A patrol vehicle of 816 kg needs four points, 160 a year, where a winch's bridle or a lashing can take hold, one in each wheel arch on the outer face of a chassis rail of 50 × 50 × 3 mm steel tube. The worst pull is the whole vehicle dragged up a 15° ramp on locked wheels, 7.5 kN on one point, along the rail and up to 15° above or below it. Hooks are up to 25 mm thick, a turned tyre passes about 210 mm out from the rail, and road spray reaches everything. Toward the vehicle's end, the same face of the rail carries the lower wishbone's two pivot brackets, 180 to 240 mm and 500 to 560 mm from the eye's middle. They stand 56 mm out, and reach 20 mm above and below the rail's mid-height.

A flat plate welded on edge to the rail is strong enough for this, and needs only one laser cut. I lay it level, at the rail's mid-height, so that the main pull bends it in its strong direction.

It is 10 mm S355, 90 mm wide at the root and 72 mm long. The 30 mm hole passes the hook and sits 40 mm out. Along the rail, 7.5 kN × 40 mm on 13,500 mm³ gives 22 MPa. The 15° part, 1.9 kN, acts at most 55 mm out on 1,500 mm³ and gives 71 MPa. Together that is far below the yield of 355 MPa.

Its place fails, though. The hole is in line with the wishbone's pivot bolts, so a line pulled level bears on the nearer pivot, and one that rises enough to pass over it runs into the half shaft at the rear, or the body panel at the front; only one that falls by about 10° or more runs clear beneath them all. Nowhere on the rail's outer face in the wheel arch has a level line a clear way out. Hanging the hole lower is no cure: a line that rises by 15° gains 150 mm by the far side of the second bracket, so the hole would have to lie at least 170 mm below the rail's mid-height, 55 mm above the ground.

No eye in the place asked for can therefore meet the brief, and I put the choice to the lead engineer. I would move the place to the end of the rail, with the hole at least 650 mm nearer the vehicle's end and outside the body panel there. That takes a new eye with its own sums, and a notch in the panel's lower edge. Keeping the place leaves only lines that fall by 10 to 15°, which can serve for lashing to a floor but not for a winch up a ramp. Until this is decided, the model below shows the eye meant for the wheel arch, and it must not be made.

The plate tapers outward and its corners are rounded at 28 mm; 17 mm of metal remains beyond the hole. The laser-cut edges stay square and would cut a loaded strap, so a strap is attached by a hook or shackle, never threaded through the bare hole. The rail's 3 mm wall is weaker than the plate, which is why steep lifting pulls stay forbidden.

The model, in FreeCAD:

```python
"""Tow eye. Stands out from a lower rail in each wheel arch, for a winch's bridle or a lashing."""

import FreeCAD as App
import Part
from FreeCAD import Vector

TOW_T = 10

points = [Vector(-45, 0, 0), Vector(45, 0, 0), Vector(30, 72, 0), Vector(-30, 72, 0)]
plate = Part.Face(Part.makePolygon(points + points[:1])).extrude(Vector(0, 0, TOW_T))

# The two upright edges at the outer end
corners = [e for e in plate.Edges
           if e.CenterOfMass.y > 71 and abs(e.CenterOfMass.z - TOW_T / 2) < 0.01]
plate = plate.makeFillet(28, corners)

result = plate.cut(Part.makeCylinder(30 / 2, TOW_T + 2, Vector(0, 40, -1)))
Part.show(result)
```
